- Purpose: hide the mounting screws on the left half of a robot arm's foot. It must come off without damage when the arm is removed.
- Datum: the arm's vertical axis at the pedestal's flat top. x points to the tail; this cover takes the negative y side.
- The foot rises through the top as a 120 mm cylinder. Its 147 mm flange lies flush in a 147.6 mm recess, with all screw heads below the surface.
- The pedestal ends in a half-round of 80 mm radius, then straight sides at y = ±80.
- A fixed cover plate begins at x = 78.2. It is 6 mm high, its lower edge is at y = ±75, and its sides slope in at 25°.
- A second cover fills the other side of y = 0.
- The moving arm passes 26 mm above the top at its lowest over this cover, close to the foot.
- No load but wiping. 60 a year.

This is a thin, odd-shaped cover with no load, so I print it in PA12 powder and paint it dark. At 60 a year a mould would not pay.

The outer edge starts at 75 mm radius. That covers the flange recess, which ends at 73.8 mm, and leaves a 5 mm step to the pedestal's edge. Height and 25° slope follow the fixed plate, so the covers read as one surface. With the arm 26 mm above the top, a cover 6 mm high leaves a gap of 20 mm. The arm clears the cover, but a finger needs a gap of 25 mm, so one that rests here can be crushed as the arm passes. A cover thin enough to leave 25 mm could be only 1 mm high, tape included, and would lie 5 mm below the top of the fixed plate. I therefore ask the designer of the arm's foot to make the foot 6 mm taller. That opens the gap to 26 mm: 25 mm for the finger, and 1 mm for tape, paint and tolerances. The cover fits the taller foot unchanged, because the foot's side is straight. Until the arm stands on that foot, the cover stays off.

The inner edge is 60.4 mm from the axis, 0.4 mm clear of the foot. The ring between is 14.6 mm wide at its base, enough for a strip of peelable tape on the flat underside. The cover stops 0.1 mm short of the centre line and 0.2 mm short of the fixed plate. It therefore goes on from the side with the arm in place.

The model, in CadQuery:

```python
"""Left foot cover. The two halves hide the screws of the arm's foot, and meet at y = 0. z starts at the floor: the pedestal's flat top is at z = 843."""

import cadquery as cq

FOOT_D = 120
BLOCK_R = 80
BLOCK_L = 225
BLOCK_TOP = 843
DARK_T = 6
DARK_IN = 5
COVER_END = 78


def nosed(r, rear):
    """A plan with a half-round nose toward -x."""
    return (
        cq.Workplane("XY", origin=(0, 0, BLOCK_TOP))
        .moveTo(0, r)
        .threePointArc((-r, 0), (0, -r))
        .lineTo(rear, -r)
        .lineTo(rear, r)
        .close()
    )


def block(x0, x1, y0, y1, z0, z1):
    return (
        cq.Workplane("XY")
        .box(x1 - x0, y1 - y0, z1 - z0, centered=False)
        .translate((x0, y0, z0))
    )


def dark_top(x0, x1, y0, y1):
    """A part of the dark plate on the pedestal."""
    plate = nosed(BLOCK_R - DARK_IN, BLOCK_L - DARK_IN).extrude(DARK_T, taper=25)
    return plate.intersect(block(x0, x1, y0, y1, BLOCK_TOP, BLOCK_TOP + DARK_T))


foot = cq.Workplane("XY", origin=(0, 0, BLOCK_TOP)).circle((FOOT_D + 0.8) / 2).extrude(DARK_T)
cover = dark_top(-BLOCK_R, COVER_END, -BLOCK_R, -0.1).cut(foot)

result = cover
```
